Forearm of a vacuum robot, 300 a year, up to 80 °C. Datum: elbow axis, underside z = 0; the wrist axis is at x = 300.

- Elbow: a Ø94 spacer lies below; a Ø46 tube rises to 2.5; six M4 on Ø61 go down through the spacer. A fixed pulley, Ø52 over its flanges, stands at z = 3.8 to 15.
- Wrist: a roller bearing, 50 x 66 x 8, at z = 5 to 13, must be clamped by its inner ring, which ends at Ø55. Round it turns a Ø100 pulley, from z = 3.8.
- A 9 mm belt joins the pulleys at z = 5 to 14. A Ø60 roller at (200, 17.4) presses on its back; its M4 pivot is at (196.5, 17.4).
- A 2.5 mm lid closes the top at z = 18. The hand passes at z = 20, another link at −3.

The hand weighs 13 N, with 3 N m at the wrist. Sag matters most.

Only 18 mm of height is free, so stiffness has to come from width and from metal left in place. The forearm is a tray milled from stress-relieved 6061-T6 plate, 104 mm wide at the elbow and 124 at the wrist, with a 3 mm floor. Round rooms hold the pulleys and the roller. Between them each belt strand runs in a channel 16 mm wide, and the rest stays solid. All these pockets open upward, for one main set-up.

At the wrist a boss carries the bearing. Its seat is 0.04 mm under the ring's 50 mm bore, because aluminium outgrows the steel ring by about 0.04 mm between 20 and 80 °C. It ends at z = 12.8, 0.2 below the ring's top, so that a clamp bears on the ring alone.

The elbow end has a Ø46 bore for the tube and six countersunk holes. Eight M2.5 threads in the rim hold the lid.

The model, in CadQuery:

```python
"""Lower forearm."""

import math
import cadquery as cq

LINK = 300
FIT = 0.04
NIP = 0.2  # a clamp stands so far off its seat, and bears only on what it holds
LEAD_IN = 0.5
PITCH = {2.5: 0.45, 3: 0.5, 4: 0.7, 5: 0.8, 6: 1, 8: 1.25, 16: 2}
CLEAR = {2.5: 2.9, 3: 3.4, 4: 4.5, 5: 5.5, 6: 6.6, 8: 9}


def polar(radius, angle, x=0, y=0):
    return x + radius * math.cos(math.radians(angle)), y + radius * math.sin(math.radians(angle))


def circle(diameter, count, start=0, x=0, y=0):
    """Points evenly spaced on a bolt circle."""
    return [polar(diameter / 2, start + 360 * k / count, x, y) for k in range(count)]


def pairs(*points):
    """Each point and its mirror image in the X axis."""
    return [(x, side * y) for x, y in points for side in (1, -1)]


CROSSED_BORE, CROSSED_WIDTH = 50, 8
FOREARM_T = 18
LID_T = 2.5
FOREARM_SHAPE = ((0, 52), (110, 60), (LINK, 62))
FOREARM_ROOMS, FOREARM_FLOOR = (36, 54), 3
CHANNEL_W, ROLLER_ROOM, RIB_CORNER = 16, 34.5, 3  # each strand runs in a channel, and all else is left solid against sag
FOREARM_LID_SCREWS = pairs((0, 48), (110, 56), (205, 57), polar(58, 45, LINK))
BELT_BACK = 1.7
FOREARM_IDLER = (200, 17.4)
ROLLER_D = 60
ECCENTRIC = 3.5
ELBOW_TUBE_D = 46
ELBOW_BOLTS = circle(61, 6, 30)
WRIST_Z = 5
WRIST_BORE = 34
WRIST_SHOULDER = 55
WRIST_TOP = WRIST_Z + CROSSED_WIDTH
WRIST_FACE = WRIST_TOP - NIP
WRIST_RING_BOLTS = circle(43, 4, 45, LINK)


def level(body, z):
    """The body, with its workplane at that height."""
    return body.copyWorkplane(cq.Workplane("XY", origin=(0, 0, z)))


def tap(body, points, z, size, depth):
    """Blind tapped holes, drilled three pitches deeper than the thread."""
    body = level(body, z).pushPoints(points).hole(size, depth)
    return level(body, z).pushPoints(points).hole(size - PITCH[size], depth + 3 * PITCH[size])


def countersink(plane, size, depth, head=2.24):
    return plane.cskHole(CLEAR[size], head * size, 90, depth)


def wrap(wheels, z=0):
    """A band led anticlockwise round wheels (x, y, radius); a negative radius presses from outside."""
    leave = []
    for (x0, y0, r0), (x1, y1, r1) in zip(wheels, wheels[1:] + wheels[:1]):
        leave.append(math.degrees(math.atan2(y1 - y0, x1 - x0) - math.acos((r0 - r1) / math.hypot(x1 - x0, y1 - y0))))
    band = cq.Workplane("XY", origin=(0, 0, z))
    for k, (x, y, r) in enumerate(wheels):
        turn = (leave[k] - leave[k - 1]) % 360 - 360 * (r < 0)
        start, middle, end = [polar(r, leave[k - 1] + turn * part, x, y) for part in (0, 0.5, 1)]
        band = band.lineTo(*start) if k else band.moveTo(*start)
        band = band.threePointArc(middle, end)
    return band.close()


def outline(rounds):
    """A link's plan: straight flanks between rounds that lie along X."""
    wheels = [(x, 0, r) for x, r in rounds]
    return wrap(wheels + wheels[-2:0:-1])


def belt_line(near, far, idler, grow, z):
    """A line round two pulleys of those radii and past the roller on the belt's back."""
    return wrap([(0, 0, near + grow), (LINK, 0, far + grow), (*idler, grow - BELT_BACK - ROLLER_D / 2)], z)


def tray(shape, rooms, thick, floor, idler):
    """A link with rooms for its pulleys and its tensioner, and channels for the belt, milled from above."""
    middle, pivot = [radius - CHANNEL_W / 2 for radius in rooms], (idler[0] - ECCENTRIC, idler[1])
    rounds = list(zip([(0, 0), (LINK, 0), pivot], [*rooms, ROLLER_ROOM]))

    def room(place, radius, seam):
        plane = cq.Plane(origin=(*place, floor), xDir=(0, seam, 0), normal=(0, 0, 1))
        return cq.Workplane(plane).circle(radius).extrude(thick)

    def round_horns(body, wheels):
        def is_horn(edge):
            centre = edge.Center()
            return any(abs(math.dist((centre.x, centre.y), place) - radius) < 0.001 for place, radius in wheels)

        return body.edges("|Z").filter(is_horn).fillet(RIB_CORNER)

    rib = belt_line(*middle, idler, -CHANNEL_W / 2, floor).extrude(thick)
    for place, radius in rounds[:2]:
        rib = rib.cut(room(place, radius, 1))
    rib = round_horns(rib, rounds[:2])

    hollow = belt_line(*middle, idler, CHANNEL_W / 2, floor).extrude(thick)
    hollow = hollow.union(room(pivot, ROLLER_ROOM, -1))
    hollow = round_horns(hollow, rounds[2:]).cut(rib)

    body = outline(shape).extrude(thick - LID_T).cut(hollow)
    return countersink(body.faces("<Z").workplane(origin=(*pivot, 0)), 4, floor)


def forearm_tray():
    # the boss that carries the wrist bearing; at 80 C it has just grown to the ring's bore
    boss = (
        cq.Workplane("XY", origin=(LINK, 0, 0))
        .circle(WRIST_SHOULDER / 2)
        .extrude(WRIST_Z)
        .faces(">Z")
        .workplane()
        .circle((CROSSED_BORE - FIT) / 2)
        .extrude(WRIST_FACE - WRIST_Z)
        .faces(">Z")
        .edges()
        .chamfer(LEAD_IN)
    )
    body = tray(FOREARM_SHAPE, FOREARM_ROOMS, FOREARM_T, FOREARM_FLOOR, FOREARM_IDLER).union(boss)
    body = tap(body, WRIST_RING_BOLTS, WRIST_FACE, 2.5, 6.5)
    return tap(body, FOREARM_LID_SCREWS, FOREARM_T - LID_T, 2.5, 6.5)


part = forearm_tray()
# an H7 bore with its lead-in
part = level(part, FOREARM_FLOOR).hole(ELBOW_TUBE_D, FOREARM_FLOOR)
part = part.faces("<Z").edges(cq.selectors.NearestToPointSelector((0, 0, 0))).chamfer(LEAD_IN)
part = countersink(level(part, FOREARM_FLOOR).pushPoints(ELBOW_BOLTS), 4, FOREARM_FLOOR)
part = level(part, WRIST_FACE).pushPoints([(LINK, 0)]).hole(WRIST_BORE, WRIST_FACE - FOREARM_FLOOR)

result = part
```
